The valve box on a robot's arm is shut by a clear acrylic pane, 390 × 192 mm and 4 mm thick. Your part lies on the pane and presses it onto the box evenly, so that the screw heads don't crack it.

Four M5 screws go through the pane into threaded spacers, hexagons 8 mm across flats, on whose ends the pane rests. They form a rectangle of 358 × 160 mm, 16 mm inside the pane's edges. The pane's own holes are 7 mm.

Fitters must read a pressure gauge and status lamps without opening the box. Measured from the lower left screw, these lie between 106 and 338 mm across and between 26 and 141 mm up.

The box rides on the moving arm in a dusty hall. We need 400 a year.

Screw heads directly on acrylic would press on a narrow ring round a 7 mm hole. A frame spreads that force, so I cut one by laser from 2 mm 5052 and powder-coat it. Aluminium keeps weight off the arm, and the part needs no bend.

The frame helps only on top. Below, each spacer bears on just 17 mm² of acrylic round the 7 mm hole. At the usual 5 N m an M5 screw pulls with about 5 kN, or 295 MPa there, and acrylic bears about 100 MPa. The drawing must therefore limit the screws to 0.5 N m, which gives about 500 N and 30 MPa.

The outside matches the pane, 390 × 192 mm, with 6 mm corners, so no acrylic edge stands out. The border is 30 mm wide all round. This puts the screws 16 mm from the outer edge and 14 mm from the opening, so each presses near the middle of the strip.

What remains open is 330 × 132 mm. From the lower left screw it spans 14 to 344 mm across and 14 to 146 mm up, so gauge and lamps stay in view. Its corners are rounded at 8 mm. The 5.5 mm holes guide the screws, while the pane's larger holes let it grow.

The part in CadQuery (millimetres):

```python
"""Valve box frame. The lower left screw lies at X 86, Y -71; the face at Z 0 lies on the pane."""

import cadquery as cq

CLEAR = {3: 3.4, 4: 4.5, 5: 5.5, 6: 6.6, 8: 9, 10: 11, 12: 13.5, 16: 17.5, 20: 22, 24: 26}
VALVE_BOX = (70, 460, -87, 105)


def grid(across, along):
    return [(u, v) for u in across for v in along]


def plate(x0, x1, y0, y1, thickness, radius):
    """A plate on z = 0 with rounded corners."""
    return (
        cq.Workplane("XY")
        .center((x0 + x1) / 2, (y0 + y1) / 2)
        .rect(x1 - x0, y1 - y0)
        .extrude(thickness)
        .edges("|Z")
        .fillet(radius)
    )


BOX_POSTS = grid((86, 444), (-71, 89))

t = 2
window = plate(VALVE_BOX[0] + 30, VALVE_BOX[1] - 30, VALVE_BOX[2] + 30, VALVE_BOX[3] - 30, t, 8)
holes = cq.Workplane("XY").pushPoints(BOX_POSTS).circle(CLEAR[5] / 2).extrude(t)

result = plate(*VALVE_BOX, t, 6).cut(window).cut(holes)
```
